Please design the wheel axle of a small floor robot. Measure along it from its middle, in mm.

Two plain bearings, 3.1 in diameter, lie between 8.9 and 10.4 on each side. They are open below, and the axle goes up into them with everything on it. On the plus side a plastic crown gear, bore 3.1, must sit exactly between 3.3 and 8.8 and stay there; its teeth begin 4.75 from the axis. Its pinion, 6.3 in diameter, stands upright over the middle of the axle and ends 3 above the axis. Wheels run at ±15. Their hubs start at 10.6 and have blind bores that end at 18.4; the bore diameters are yours to set, below 3. One wheel has a tyre and belongs on the crown's side, and assembly must not be able to swap them. Everything is pushed on from the ends, without glue.

Torque is 16 mN m, 38 at stall. A leaning hand puts 75 N on each wheel. 200,000 a year.

Bending under the hand decides the thickness, and the order of assembly decides the steps.

The axle is 36.8 mm long and 3 mm in diameter in the bearings. A 4.4 mm collar, upset between 1.9 and 3.3, is the crown's stop; it fits inside the ring of teeth and under the pinion. The crown's seat has straight knurls, 3.2 mm over the crests. The crown slides freely over the 3 mm journal and grips only there.

The wheel seats are knurled too, 2.8 mm on the crown's side and 2.5 on the other. With each bore 0.1 mm smaller than its seat, the tyred wheel is loose on the wrong end, so a swap shows at once.

The thin seat is the weakest: 75 N x 4.1 mm = 308 N mm, about 200 MPa over the crests. But the core under the knurls carries it: knurls up to 0.15 mm deep leave at least 2.2 mm, so up to 295 MPa, which cold-worked heading steel should bear. Heading forms collar and reduced ends from wire without waste.

CAD program (build123d, mm):

```python
"""Drive axle."""

from functools import cache
from build123d import *

MODULE = 0.5
SHIFT = 0.3
PINION_TEETH = 10
CLOSED_END = 1  # a wheel hub's bore is blind: its floor is the stop, and takes a central gate that leaves no knit line
WHEEL_Y = 15
WHEEL_HUB_L = 8.8
AXLE_D, AXLE_COLLAR_D, CROWN_KNURL_D = 3, 4.4, 3.2
WHEEL_KNURL_D, GUIDE_KNURL_D = 2.8, 2.5  # unlike, so that the tyred wheel fits only on the crown's side
ROCKER_W = 20.8
ROCKER_WALL = 1.5


def turned(profile, mode=Mode.ADD):
    """A solid of revolution about z, from its corners (r, z)."""
    with BuildSketch(Plane.XZ) as section:
        Polygon(*profile, align=None)
    revolve(section.sketch, Axis.Z, mode=mode)


def crown_levels(pinion):
    """How far the tips and the roots of a crown gear's teeth lie from its pinion's axis."""
    pitch_r = MODULE * pinion / 2
    return pitch_r - MODULE * (1 - SHIFT) + 0.1, pitch_r + MODULE * (1.3 + SHIFT)


AXLE_CROWN_Y = crown_levels(PINION_TEETH)[1]
AXLE_CROWN_L = ROCKER_W / 2 - ROCKER_WALL - 0.1 - AXLE_CROWN_Y  # its hub thrusts on the bearing beside it, which sets the depth of the mesh


def stepped(start, end, *steps):
    """The profile of a shaft with chamfered ends; each step is (diameter, from, to), with a cone to the next."""
    flanks = [(d / 2, z) for d, *ends in steps for z in ends]
    return [(0, start), (flanks[0][0] - 0.2, start), *flanks, (flanks[-1][0] - 0.2, end), (0, end)]


AXLE_END, AXLE_JOURNAL_END, AXLE_COLLAR_Y = WHEEL_Y + WHEEL_HUB_L / 2 - CLOSED_END, ROCKER_W / 2, AXLE_CROWN_Y - 1.4
AXLE_KNURLS = (0.3 - AXLE_END, -AXLE_JOURNAL_END - 0.5), (AXLE_CROWN_Y, AXLE_CROWN_Y + AXLE_CROWN_L - 0.4), (AXLE_JOURNAL_END + 0.5, AXLE_END - 0.3)
AXLE_PROFILE = stepped(-AXLE_END, AXLE_END, (GUIDE_KNURL_D, *AXLE_KNURLS[0]), (AXLE_D, -AXLE_JOURNAL_END, AXLE_COLLAR_Y - 0.3), (AXLE_COLLAR_D, AXLE_COLLAR_Y, AXLE_CROWN_Y),
                       (CROWN_KNURL_D, *AXLE_KNURLS[1]), (AXLE_D, AXLE_CROWN_Y + AXLE_CROWN_L, AXLE_JOURNAL_END), (WHEEL_KNURL_D, *AXLE_KNURLS[2]))


@cache
def make_drive_axle():
    with BuildPart() as axle:
        turned(AXLE_PROFILE)
    return axle.part


result = make_drive_axle()
```
